- Job: joins a horse bit's cheek ring to its mouthpiece. One shape fits either side.
- Datum: the hinge axis, upright, at mid-height.
- Ring: two 9.5 mm knuckles on the axis, faces 65.25 mm apart; a 4.9 mm pin runs through.
- Core rod, lying across the mouth: 6.6 mm ball centred 37.95 mm inward and 11.16 mm forward. Inboard, a 5 mm neck; outboard, a 15 mm tail tapering from 5 to 2.7 mm, end R1.
- Joint: turns freely, tilts 5° any way, then stops on the tail. It rests 2.5° closed.
- Copper inlay, rear face: base 9 × 3 mm with round ends, sides leaning in 10°, 1.3 mm thick at mid-length.
- Thickness over the tongue: 11 mm at most.
- Loads: 150 N rearward at the axis; 2 kN pull without parting.
- Saliva, rinsing; 6,000 a year.

This is a T that must hold a ball for good, so it needs a tough metal that can also be closed cold: 316 stainless, drop forged and then machined.

The 65 mm post leaves 0.25 mm of end play, and its 5 mm bore lets the pin turn. A 7.6 mm arm leaves it through a 3.5 mm fillet, bends 36° on a 22 mm radius to reach the ball, and ends in a straight tip that can be drilled.

The tip swells to 9 mm round a 6.7 mm socket, leaving 1.15 mm of wall. Its nose is closed to a 5.6 mm throat, 0.5 mm a side under the ball. Behind lies a 5.3 mm bore, 15.5 mm deep, where the tail stops at about 5°. The tail presses there with 150 × 38 / 14 ≈ 410 N, and the arm's bending stress is about 95 MPa.

The pocket sits on the inside of the bend, clear of the bore. Its walls are staked in at 10° to hold the copper.

The model, in CadQuery:

```python
"""Side piece. With its pocket staked and its nose closed over the ball, which it only retains. Turned over, it serves the other side.

The post stands on Z, centred on the origin, and the arm sets out along X. Once mounted, X points 38.5° forward of straight inward.
"""

import cadquery as cq
from math import asin, cos, degrees, radians, sin, tan

MOUTH = 127  # standard 5 in mouth
POST_D = 9.5
POST_L = 65
SEAM_CHAMFER = 0.3
BORE_D = 5  # reamed through post and knuckles
ROOT_D, TIP_D, NOSE_D = 7.6, 9, 8.1
CREST_L = 3  # the full diameter, back from the ball's centre
ROOT_FILLET = 3.5
NOSE_R = 0.6
ROOT_L = 9  # straight from the post's axis
BEND_R, BEND = 22, 36  # the mullen curve
BARREL_L = 14
GAP = 3.5
SOCKET_D = 6.7
CONE = 30  # the nose's lip and the ball's seat
LIP_R = 0.2
SEAT = 1  # ball's centre back to the start of its conical seat
LIP, LIP_L = 2.3, 1.2  # ball's centre to the socket's mouth, and the length that is closed in
TAIL_L = 15
TAIL_BORE, TAIL_BORE_L = 5.3, TAIL_L + 0.5
DRILL_POINT = 118
FLEX = 2.5
POCKET_L, POCKET_W = 9, 3  # at the floor
POCKET_FLOOR = 2.5  # from the arm's axis
DOVETAIL = 10  # the pocket's walls lean in over the inlay
BARREL_PITCH = BARREL_L + GAP
BALL_X = BARREL_PITCH + BARREL_L / 2 + GAP + LIP
POST_X = (MOUTH + POST_D) / 2
ROOT_ANGLE = FLEX + BEND
BEND_SPAN = ROOT_L * cos(radians(ROOT_ANGLE)) + BEND_R * (sin(radians(ROOT_ANGLE)) - sin(radians(FLEX)))
TIP_L = (POST_X - BALL_X - BEND_SPAN) / cos(radians(FLEX))  # end of the bend to the ball's centre
SLOPE = tan(radians(CONE))
BEND_CENTRE = cq.Location((ROOT_L, BEND_R, 0))
TIP = cq.Plane(
    BEND_CENTRE
    * cq.Location((0, 0, 0), (0, 0, 1), BEND)
    * cq.Location((TIP_L, -BEND_R, 0))
)
POCKET = cq.Plane(
    BEND_CENTRE
    * cq.Location((0, 0, 0), (0, 0, 1), BEND / 2)
    * cq.Location((0, POCKET_FLOOR - BEND_R, 0))
    * cq.Location((0, 0, 0), (1, 0, 0), -90)
)


def make_tee():
    """The post, and the solid arm as far as the ball's centre."""
    post = cq.Workplane("XY").cylinder(POST_L, POST_D / 2).rotate((0, 0, 0), (0, 0, 1), 180)
    path = (
        cq.Workplane("XY")
        .lineTo(ROOT_L, 0)
        .tangentArcPoint((BEND_R * sin(radians(BEND)), BEND_R * (1 - cos(radians(BEND)))))
    )
    arm = cq.Workplane("YZ").circle(ROOT_D / 2).sweep(path, transition="transformed")
    swell = (
        cq.Workplane(TIP)
        .moveTo(-TIP_L, ROOT_D / 2)
        .spline([(-CREST_L, TIP_D / 2)], tangents=[(1, 0), (1, 0)], includeCurrent=True)
        .lineTo(0, TIP_D / 2)
        .lineTo(0, 0)
        .lineTo(-TIP_L, 0)
        .close()
        .revolve(360, (0, 0), (1, 0))
    )
    return post.union(arm).edges("%BSPLINE").fillet(ROOT_FILLET).union(swell)


def make_pocket():
    """The room of an inlay, with its walls staked in."""
    return cq.Workplane(POCKET).slot2D(POCKET_L, POCKET_W).extrude(ROOT_D / 2, taper=DOVETAIL)


socket, bore = SOCKET_D / 2, TAIL_BORE / 2

# the ball's seat and the tail's bore
seat = (
    cq.Workplane(TIP)
    .polyline([
        (0, 0),
        (0, socket),
        (-SEAT, socket),
        (-SEAT - (socket - bore) / SLOPE, bore),
        (-TAIL_BORE_L, bore),
        (-TAIL_BORE_L - bore / tan(radians(DRILL_POINT / 2)), 0),
    ])
    .close()
    .revolve(360, (0, 0), (1, 0))
)

drop = (TIP_D - NOSE_D) / 2
taper_r = (LIP**2 + drop**2) / (2 * drop)  # leaves the full diameter tangentially
nose = (
    cq.Sketch()
    .arc((0, TIP_D / 2 - taper_r), taper_r, 90, -degrees(asin(LIP / taper_r)))
    .segment((LIP, socket - LIP_L * SLOPE))
    .segment((LIP - LIP_L, socket))
    .segment((0, socket))
    .close()
    .assemble()
    .vertices(">XY")
    .fillet(NOSE_R)
    .reset()
    .vertices("<Y")
    .fillet(LIP_R)
    .reset()
)

side = (
    make_tee()
    .faces(">Z")
    .workplane(origin=(0, 0, 0))
    .hole(BORE_D)
    .faces("|Z")
    .edges()
    .chamfer(SEAM_CHAMFER)
    .cut(seat)
    .union(cq.Workplane(TIP).placeSketch(nose).revolve(360, (0, 0), (1, 0)))
    .cut(make_pocket())
)

result = side
```
